- Holds the front shaft seal of a duct crawler, where the blast tube leaves the nose.
- Datum: the front face of the light board, on the tube's axis.
- The board is 1.6 mm thick and lies on the nose, which has a 40 mm bore behind it, 6 mm deep.
- Turning tube: 24.9 mm in diameter at the seal.
- Seal: 25 x 35 x 7 mm, pressed in from the front.
- Six M2.5 threads in the nose at radius 27, every 60 degrees.
- A camera's rim comes within 36.5 mm of the axis.
- A nut that turns with the tube begins 10.4 mm ahead of the datum.
- Seal and tube must be concentric.
- Dust, rebounding grit and dry ice at -78 °C.
- 20 a year.

Concentricity decides the shape. The seal's seat and the locating spigot are turned together from 6061 bar, so the ring does not depend on its screws to centre it.

The spigot is 39.94 mm in diameter and reaches 6 mm back, through the board and 4.4 mm into the nose's bore. The seal's 35 mm seat begins 1 mm behind the datum. There a shoulder with a 29 mm hole stops the seal and still clears the tube by 2 mm.

A flange of 61 mm carries the six screws and stays 6 mm from the camera's rim. It is 6 mm thick, with counterbores down to 3 mm, so the heads are sunk out of the grit. Laid dry on the board, the flange would let dust go round the shaft seal, because the spigot has 0.06 mm of play in the nose's bore. So the flange and the screws' heads are bedded in neutral-curing silicone of the alkoxy kind when the ring is fitted; the oxime kind can corrode the board's copper. A ring that has been taken off is cleaned and bedded afresh.

Round the opening a low collar rises to 9 mm. It begins level with the seal's front edge, stands 3 mm ahead of it and ends 1.4 mm short of the turning nut. Its mouth is bevelled to lead the seal in.

The model, in CadQuery:

```python
"""Seal ring."""

import cadquery as cq

CLEAR = {2.5: 2.9, 3: 3.4, 4: 4.5, 5: 5.5, 6: 6.6, 10: 10.5}
SEAL_RING_D, SEAL_RING_T, SEAL_SCREW_R, SEAL_PILOT = 61, 6, 27, 40
SMALL_HEAD_SEAT = 3  # left under the screws' counterbores


def half_section(points):
    """A turned piece's section, from (radius, z) corners."""
    return cq.Workplane("XZ").polyline(points).close()


SEAL_SEAT = -1
SEAL_RING = [(14.5, -6), (SEAL_PILOT / 2 - 0.5, -6), (SEAL_PILOT / 2 - 0.03, -5.5), (SEAL_PILOT / 2 - 0.03, 0), (SEAL_RING_D / 2, 0), (SEAL_RING_D / 2, SEAL_RING_T - 0.4),
             (SEAL_RING_D / 2 - 0.4, SEAL_RING_T), (23.5, SEAL_RING_T), (23.5, 7.5), (22, 9), (18.5, 9), (17.5, 7.5), (17.5, SEAL_SEAT), (14.5, SEAL_SEAT)]

# flange and screw heads are bedded in alkoxy silicone when fitted
ring = (
    half_section(SEAL_RING)
    .revolve(360, (0, 0, 0), (0, 1, 0))
    .copyWorkplane(cq.Workplane("XY", origin=(0, 0, SEAL_RING_T)))
    .polarArray(SEAL_SCREW_R, 30, 360, 6)
    .cboreHole(CLEAR[2.5], 2 * 2.5, SEAL_RING_T - SMALL_HEAD_SEAT)
)

result = ring
```
